Twenty left feet a year are needed for a 260 mm walking robot of about 760 g. Each must carry it alone, and the pair must keep it standing on a 10 degree slope, facing up or down, with its mass centre about 120 mm up. Take sizes from the floor under the ankle's roll axis, which is 12 mm up; forward and back count from the ankle's pitch axis.

A servo cradle 34.7 mm wide, from 11.7 mm inward to 23 mm outward, spans 4.1 mm forward to 20.1 mm back. It has 1.6 mm pilots in both sides, 3.7 and 12.7 mm back, 6.9 mm up, and goes in with the ankle already built. The ankle's plates roll 25 degrees each way, from 15 mm forward to 26 mm back. A flat lead of three 1 mm cores leaves the cradle's outer side and must pass round the heel. The other foot's axis is 64 mm away. A 0.8 mm rubber sole goes underneath.

A 10 degree slope moves the weight 120 × tan 10° = 21 mm. The shoe reaches 39 mm forward and 33 mm back, so it has room for posture errors too. It is 56 mm wide but set 9.7 mm outward, which leaves 27 mm between the feet.

The cradle stands on a 1.8 mm floor between two upstands, each 2 mm thick with two screw holes. The inner side has no wall, so those screws are open to a driver. The outer two are reached through 4.4 mm holes in the outer wall.

The toe cap ends 15.6 mm forward, 0.6 mm clear of the ankle's front plate. It is hollow, with 1.4 mm walls and a middle rib that supports its roof. At the heel a springy post leaves 2 mm for the lead and a 0.8 mm mouth, so the lead snaps in and stays off the moving plates.

It is a PLA print standing on its underside. Above 12 mm the outer wall leans in at 45 degrees outside and 51 degrees from upright on its underside, which PLA still prints without support.

The part in build123d (millimetres):

```python
"""Foot left."""

from functools import cache
from build123d import *

FIT = 0.2
WALL = 1.2
CLEAR = 2.3
HEAD_ROOM = 4.4
FOOT_MID, FOOT_W, TOE_W, TOE_Y, HEEL_Y, FOOT_H = 9.7, 28, 18.2, -39, 33, 20.3
SOLE_T = 0.8
FOOT_FLOOR = 2.6
TOE_LIP = 3
TOE_CORNER_Y, TOE_KNEE, TOE_TOP_Y, TOE_BACK_Y, FOOT_SIDE_H, FOOT_WALL = -31, (-31, 13), -17.5, -15.6, 12, WALL
TOE_WALL = 1.4
CRADLE_NOSE = -11.7
CRADLE_TAIL = 23
UPSTAND_T = 2
FOOT_SCREW_Y, FOOT_SCREW_Z = (3.7, 12.7), 6.9
HEEL_CLIP_X, HEEL_CLIP_TOP, HEEL_CLIP_ROOT, HEEL_CLIP_ROOM, HEEL_CLIP_MOUTH = (13, 19), 14.6, 3.2, 2, 0.8  # holds the roll servo's lead against the heel wall
ADD = Mode.ADD
CUT = Mode.SUBTRACT
X, Y, Z = Vector(1, 0, 0), Vector(0, 1, 0), Vector(0, 0, 1)
HERE = Location()


def on(origin, z, x=None, side=1):
    """A frame at origin with its z and x along the given ways; side = -1 gives it for the right limb."""
    flip = lambda v: Vector(side * Vector(v).X, Vector(v).Y, Vector(v).Z)
    way = flip(z).normalized()
    across = flip(x if x is not None else (Y if abs(way.X) > 0.9 else X))
    return Location(Plane(flip(origin), across - way * across.dot(way), way))


def block(x0, x1, y0, y1, z0, z1, mode=ADD, at=HERE):
    with Locations(at * Pos((x0 + x1) / 2, (y0 + y1) / 2, (z0 + z1) / 2)):
        Box(abs(x1 - x0), abs(y1 - y0), abs(z1 - z0), mode=mode)


def outline(points, plane=Plane.XY):
    with BuildSketch(plane) as sketch:
        with BuildLine():
            Polyline(*points, close=True)
        make_face()
    return sketch.sketch


def prism(axis, points, start, end, mode=ADD):
    """An outline drawn out along an axis; its points are (y, z) along x, (x, z) along y and (x, y) along z."""
    plane, way = {"x": (Plane.YZ.offset(start), X), "y": (Plane.XZ.offset(-start), Y), "z": (Plane.XY.offset(start), Z)}[axis]
    extrude(outline(points, plane), amount=end - start, dir=way, mode=mode)


def rod(at, d, z0, z1, mode=ADD):
    with Locations(at * Pos(0, 0, (z0 + z1) / 2)):
        Cylinder(d / 2, abs(z1 - z0), mode=mode)


def screw_way(seat, grip, well=0):
    """The clearance hole under a screw's head, and the well in which the head lies."""
    rod(seat, CLEAR, -grip, 0, CUT)
    if well:
        rod(seat, HEAD_ROOM, 0, well, CUT)


def both_sides(half):
    return [*half, *[(-x, y) for x, y in reversed(half)]]


def facet(a, b, c, inside):
    """The plane through three corners, facing away from a point inside."""
    a, b, c = Vector(a), Vector(b), Vector(c)
    normal = (b - a).cross(c - a).normalized()
    return Plane(a, z_dir=normal if normal.dot(a - Vector(inside)) > 0 else -normal)


def band(a, b, inside):
    """The facet through two corners and their mirror images."""
    return facet(a, b, Vector(a) + X, inside)


def pair(plane, middle=0):
    o, n = plane.origin, plane.z_dir
    return [plane, Plane((2 * middle - o.X, o.Y, o.Z), z_dir=(-n.X, n.Y, n.Z))]


def trim(planes, inset=0):
    for plane in planes:
        split(bisect_by=plane.offset(-inset), keep=Keep.BOTTOM)


FOOT_SCREWS = [((x, y, FOOT_SCREW_Z), way) for x, way in ((CRADLE_NOSE - UPSTAND_T, -X), (CRADLE_TAIL + UPSTAND_T, X)) for y in FOOT_SCREW_Y]


def foot_plan(inset=0):
    half = [(TOE_W - 0.4 * inset, TOE_Y + inset), (FOOT_W - inset, TOE_CORNER_Y + 0.5 * inset), (FOOT_W - inset, HEEL_Y - min(inset, FIT))]  # an inset gives the rubber sole's outline, drawn in by at most 0.2 mm at the heel
    return [(FOOT_MID + x, y) for x, y in both_sides(half)]


@cache
def make_foot_left():
    inside, toe, side = (FOOT_MID, 0, 5), FOOT_MID + TOE_W, FOOT_MID + FOOT_W
    nose, knee, crest = (toe, TOE_Y, TOE_LIP), (toe, *TOE_KNEE), (toe, TOE_TOP_Y, FOOT_H)
    corners = [facet(nose, knee, (side, TOE_CORNER_Y, TOE_LIP), inside), facet(knee, crest, (side, TOE_BACK_Y, FOOT_SIDE_H + 1.2), inside),
               facet((side, 0, FOOT_SIDE_H), (side, 1, FOOT_SIDE_H), (side - FOOT_H + FOOT_SIDE_H, 0, FOOT_H), inside)]
    toe_cap = [band(nose, knee, inside), band(knee, crest, inside), *[p for corner in corners for p in pair(corner, FOOT_MID)]]
    with BuildPart() as toe_room:  # the toe is hollow, with a rib
        block(FOOT_MID - FOOT_W + TOE_WALL, side - TOE_WALL, TOE_Y, TOE_BACK_Y, FOOT_FLOOR, FOOT_H - TOE_WALL)
        trim(toe_cap, TOE_WALL)
        block(FOOT_MID - WALL / 2, FOOT_MID + WALL / 2, TOE_Y, TOE_BACK_Y, 0, FOOT_H, CUT)
    with BuildPart() as foot:
        prism("z", foot_plan(), SOLE_T, FOOT_H)
        trim(toe_cap)
        wall, lip = side - FOOT_WALL, side - 5.5
        prism("y", [(-30, FOOT_FLOOR), (wall, FOOT_FLOOR), (wall, FOOT_SIDE_H - 0.5), (lip, FOOT_SIDE_H + 3), (lip + 1.2, FOOT_SIDE_H + 4.3), (lip + 1.2, 25), (-30, 25)], TOE_BACK_Y, HEEL_Y - FOOT_WALL, CUT)
        add(toe_room.part, mode=CUT)
        y0, y1 = FOOT_SCREW_Y[0] - 4.5, FOOT_SCREW_Y[1] + 4.5
        for x0 in (CRADLE_NOSE - UPSTAND_T, CRADLE_TAIL):
            prism("x", [(y0, FOOT_FLOOR), (y1, FOOT_FLOOR), (y1, 9), (y1 - 2, 11), (y0 + 2, 11), (y0, 9)], x0, x0 + UPSTAND_T)
        heel, top = HEEL_Y - FOOT_WALL, HEEL_CLIP_TOP
        face, nib = heel - HEEL_CLIP_ROOM, heel - HEEL_CLIP_MOUTH
        prism("x", [(face - HEEL_CLIP_ROOT, FOOT_FLOOR), (face, FOOT_FLOOR), (face, top - 3.2), (nib, top - 1.8), (nib, top - 1.2), (face, top), (face - FOOT_WALL, top)], *HEEL_CLIP_X)
        for seat in FOOT_SCREWS:
            screw_way(on(*seat), UPSTAND_T, 15)
    return foot.part


result = make_foot_left()
```
